- Connects a prosthetic foot's spring to the alignment pyramid above it.
- Datum: the pyramid's seat, with z up, x forward and the origin on the pyramid's axis.
- The pyramid has an M12 x 1 stud, 14.5 mm long, and rests on a 36 mm shim, about 0.5 mm thick. It is tightened with 50 to 75 N·m and must end square to the walking direction. A 4 x 20 mm cross pin, running fore and aft at z -10, then keeps it there.
- The foot's spring is an upright steel strip, 40 mm wide, with its front face at x -12. It starts at z -3.5 and has two M8 bolts at z -24 and -41, which reach 12.4 mm past that face.
- Push-off: 1,760 N upwards at x 134, so 236 N·m at the datum.
- Rain and sweat; low mass matters.
- 2,000 a year.

Push-off bends this block fore and aft, so metal is kept in a deep central web and taken from its sides. The web is 26 mm wide and about 24 mm deep below the flange: 236 N·m / 2,430 mm³ gives about 100 MPa, comfortable for 7075-T6.

A flange up to 11 mm thick carries the shim. At the back a 6 mm plate keeps the full 40 mm width, so the spring lies on a broad face down to z -50. Push-off levers the spring about that lower edge and pulls the upper bolt with up to about 10 kN. Both M8 holes are tapped 14.3 mm deep.

The pyramid's hole is 17.1 mm deep and ends 2.9 mm above the upper bolt's hole. Its seat is faced and its thread milled in one set-up, from a programmed start, so the thread starts at the same angle in every body and a shim can bring the pyramid square. The body is sawn from an extrusion, milled in four set-ups and anodised.

The model, in build123d:

```python
"""Ankle body."""

import math
from collections import namedtuple
from build123d import *

Bore = namedtuple("Bore", "at along d depth pitch tapped flat reamed", defaults=(0, 0, False, False))
PX = (1, 0, 0)
PY = (0, 1, 0)
PZ = (0, 0, 1)
NZ = (0, 0, -1)
SIDES = (1, -1)


def tan(degrees):
    return math.tan(math.radians(degrees))


LEAD_IN = 0.4  # chamfer at the mouth of a reamed bore; this part has none
FINE = 1
PYRAMID_THREAD = 12
PYRAMID_HOLE = 17.1
PYRAMID_TAPPED = 15.5
CROSS_PIN_D, CROSS_PIN_L, CROSS_PIN_Z = 4, 20, -10
ANKLE_BACK, ANKLE_L, ANKLE_FLANGE, ANKLE_HALF, ANKLE_WEB, ANKLE_PLATE, ANKLE_LIP, ANKLE_LIP_HALF = -12, 50, 11, 20, 13, -6, 44, 15
WEB_FRONT, ANKLE_BLEND = [(13, -ANKLE_FLANGE, 2), (6, 1 - ANKLE_LIP, 1.5)], 2
ANKLE = [(ANKLE_BACK, -3), (-19, -3, 0.5), (-19, 0, 0.5), (19, 0, 1), (22, -3, 1), (22, -ANKLE_FLANGE, 1), *WEB_FRONT, (9, -ANKLE_LIP, 1), (9, -ANKLE_L, 1.5), (ANKLE_BACK, -ANKLE_L, 1.5)]
ANKLE_CORNERS = [[(22, 9), (11, ANKLE_HALF)], [(ANKLE_BACK, ANKLE_HALF), (-19, 9)]]  # cut off the flange
ANKLE_POCKET = [(30, -ANKLE_FLANGE), (ANKLE_PLATE, -ANKLE_FLANGE, 4), (ANKLE_PLATE, -ANKLE_LIP, 4), (30, -ANKLE_LIP)]
ANKLE_RELIEF = [(30, 8 - ANKLE_LIP), (ANKLE_PLATE, 8 - ANKLE_LIP, 4), (ANKLE_PLATE, -ANKLE_L - 4), (30, -ANKLE_L - 4)]
FOOT_BOLTS = (-24, -41)
ANKLE_BORES = [Bore((0, 0, 0), NZ, PYRAMID_THREAD, PYRAMID_HOLE, FINE, PYRAMID_TAPPED, flat=True), *(Bore((ANKLE_BACK, 0, z), PX, 8, 16.2, 1.25, 14.3, flat=True) for z in FOOT_BOLTS)]
ANKLE_PIN_BORE = Bore((ANKLE_BACK, 0, CROSS_PIN_Z), PX, CROSS_PIN_D, CROSS_PIN_L / 2 - ANKLE_BACK + 0.5)


def outline(plane, corners):
    with BuildSketch(plane) as sketch:
        Polygon(*(c[:2] for c in corners), align=None)
        for u, v, *radius in corners:
            if radius:
                fillet(sketch.vertices().sort_by_distance((u, v, 0))[0], radius[0])
    return sketch.sketch


def prism(plane, corners, start, end, mode=Mode.ADD):
    return extrude(outline(plane.offset(start), corners), end - start, dir=plane.z_dir, mode=mode)


def half_section(profile, plane=Plane.XZ):
    """What lies between a turned profile and its axis."""
    points = [(0, profile[0][1]), *((d / 2, z, *r) for d, z, *r in profile), (0, profile[-1][1]), (0, profile[0][1])]
    with BuildSketch(plane) as sketch:
        with BuildLine():
            for a, b in zip(points, points[1:]):
                if len(b) > 2:
                    RadiusArc(a[:2], b[:2], b[2])
                elif math.dist(a[:2], b) > 1e-6:
                    Line(a[:2], b)
        make_face()
    return sketch.sketch


def turn(profile, mode=Mode.ADD, at=(0, 0, 0), along=PZ):
    place = Plane(at, z_dir=along)
    return revolve(half_section(profile, Plane(at, place.x_dir, -place.y_dir)), Axis(at, along), mode=mode)


def drill(*bores):
    for b in bores:
        core = b.d - b.pitch
        thread = [(b.d, b.tapped), (core, b.tapped)] if b.pitch else []
        point = [] if b.flat else [(0, b.depth + core / 2 / tan(59))]
        mouth = [(b.d + 2 * LEAD_IN, 0), (b.d, LEAD_IN)] if b.reamed else [(b.d, 0)]
        turn([*mouth, *thread, (core, b.depth), *point], Mode.SUBTRACT, b.at, b.along)


def cut_corner(plane, edge, start, end):
    """Takes off what lies outside a slanted edge, on both sides of the plane's first axis."""
    (u0, v0), (u1, v1) = edge
    for s in SIDES:
        prism(plane, [(u0, s * v0), (u1, s * v1), (u1, s * 40), (u0, s * 40)], start, end, Mode.SUBTRACT)


def ankle_blends(s):
    """The rounded edges of the flange's top and of the web's front, on one side: start, end, and the normals of the two faces."""
    front, back = ([Vector(x, s * y, 0) for x, y in edge] for edge in ANKLE_CORNERS)
    flange = [(a * 1.3 - b * 0.3, b * 1.3 - a * 0.3, Vector(PZ), (b - a).cross(Vector(0, 0, s)).normalized()) for a, b in (front, (front[1], back[0]), back)]
    a, b = (Vector(x, s * ANKLE_WEB, z) for x, z, _ in WEB_FRONT)
    return *flange, (a * 0.88 + b * 0.12, b * 0.9 + a * 0.1, Vector(0, s, 0), (b - a).cross(Vector(PY)).normalized())


def cut_blend(start, end, up, out, r=ANKLE_BLEND):
    """Rounds an edge, and runs out at both ends."""
    cove = [(r, -r), (3 * r, 0, r)]
    extrude(half_section(cove, Plane(start + out * r / 2, -out, up.cross(out))), (end - start).length, dir=(end - start).normalized(), mode=Mode.SUBTRACT)
    for at in (start, end):
        turn(cove, Mode.SUBTRACT, at + out * r / 2, up)


with BuildPart() as ankle:
    prism(Plane.XZ, ANKLE, -ANKLE_HALF, ANKLE_HALF)
    for edge in ANKLE_CORNERS:
        cut_corner(Plane.XY, edge, -ANKLE_FLANGE - 3, 0)
    for s in SIDES:
        prism(Plane.XZ, ANKLE_POCKET, *sorted((s * ANKLE_WEB, s * ANKLE_HALF)), Mode.SUBTRACT)
        prism(Plane.XZ, ANKLE_RELIEF, *sorted((s * ANKLE_LIP_HALF, s * ANKLE_HALF)), Mode.SUBTRACT)
        for blend in ankle_blends(s):
            cut_blend(*blend)
    drill(*ANKLE_BORES, ANKLE_PIN_BORE)

result = ankle.part
```
